This is the removable front cover of a radome on top of an unmanned aircraft, and a satellite antenna looks up through it. From the radome's middle at seam height, the lower shell's rim is an ellipse 570 mm wide and 700 long. The antenna is 340 mm across and its top is 27 mm up. The seam with a fixed tail shell of the same outline lies 100 mm behind the middle, and that shell begins 0.4 mm behind the seam line. The lid comes off forward, together with a small front piece bonded beneath it, which is screwed to the lower shell. A strip 220 mm wide, bonded inside the lid's rear edge, reaches under the tail shell and holds that edge down. It must let radio signals through, shed rain, and take 0.5 kPa of ram pressure and full sun. Twenty are built a year.

Radio signals rule out metal and carbon. I vacuum form the lid from 1.6 mm polycarbonate, which lets signals through and is tough enough for handling at a field station. Bare, it would yellow and turn brittle in full sun, so its outside gets a white UV-blocking paint that is made for polycarbonate and holds no metal or carbon.

The shape is the front part of half an ellipsoid that meets the 570 × 700 mm rim and rises 72 mm. Curved both ways, the thin sheet holds its form without ribs, which would stand in the antenna's view. Inside, it clears the antenna's top by at least 29 mm, and the low crown keeps drag down.

The lid runs from the nose to 99.6 mm behind the middle, so it keeps 0.4 mm from the seam line with the tail shell and can slide off forward. Its lower edge stops 0.09 mm above seam height, half a glue line for the piece bonded beneath; the lower shell's rim stops as far below it.

The lid sheds rain, but left bare its joints would let some in: 0.8 mm stands open to the tail shell on both sides of the strip, and 0.18 mm along the lower shell's sides. Between the front piece and the lower shell the joint is 0.8 mm wide too. So I have all three joints covered with white weatherproof plastic tape, 25 mm wide, each time the lid is closed. The rear joint crosses the antenna's view, so the tape too holds no metal or carbon. The front piece's two screws sit 9 mm ahead of its joint, where their heads would lift the tape's edge, so a short second piece goes over each head, laid last. All the tape comes off before the lid is opened.

It has no holes, so the moulding needs only trimming and paint.

The part in CadQuery (millimetres):

```python
"""Radome lid."""

import cadquery as cq

BUTT = 0.09  # half the glue line between two mouldings
SEAM = 0.4  # from the seam line to the lid's rear edge; the tail shell keeps as far behind it, and tape covers the joint
RADOME_HALF_WIDTH = 285
RADOME_HALF_LENGTH = 350
RADOME_CROWN = 72
LID_SEAM = 100
RADOME_WALL = 1.6


def radome_body(height, depth=0):
    """An ellipsoid about the radome's middle at seam height, with each half axis shortened by depth."""
    sizes = [size - depth for size in (RADOME_HALF_WIDTH, RADOME_HALF_LENGTH, height)]
    sphere = cq.Solid.makeSphere(1, cq.Vector(0, 0, 0), cq.Vector(0, 0, 1), -90, 90, 360)
    stretch = cq.Matrix([[0, -sizes[0], 0, 0], [sizes[1], 0, 0, 0], [0, 0, sizes[2], 0]])
    return cq.Workplane(obj=sphere.transformGeometry(stretch))


def block(x0, x1, y0, y1, z0, z1):
    return cq.Workplane("XY").box(x1 - x0, y1 - y0, z1 - z0, centered=False).translate((x0, y0, z0))


height = RADOME_CROWN
front = -360
rear = LID_SEAM - SEAM

result = (
    radome_body(height)
    .cut(radome_body(height, RADOME_WALL))
    .intersect(block(-300, 300, front, rear, BUTT, 2 * height))
)
```
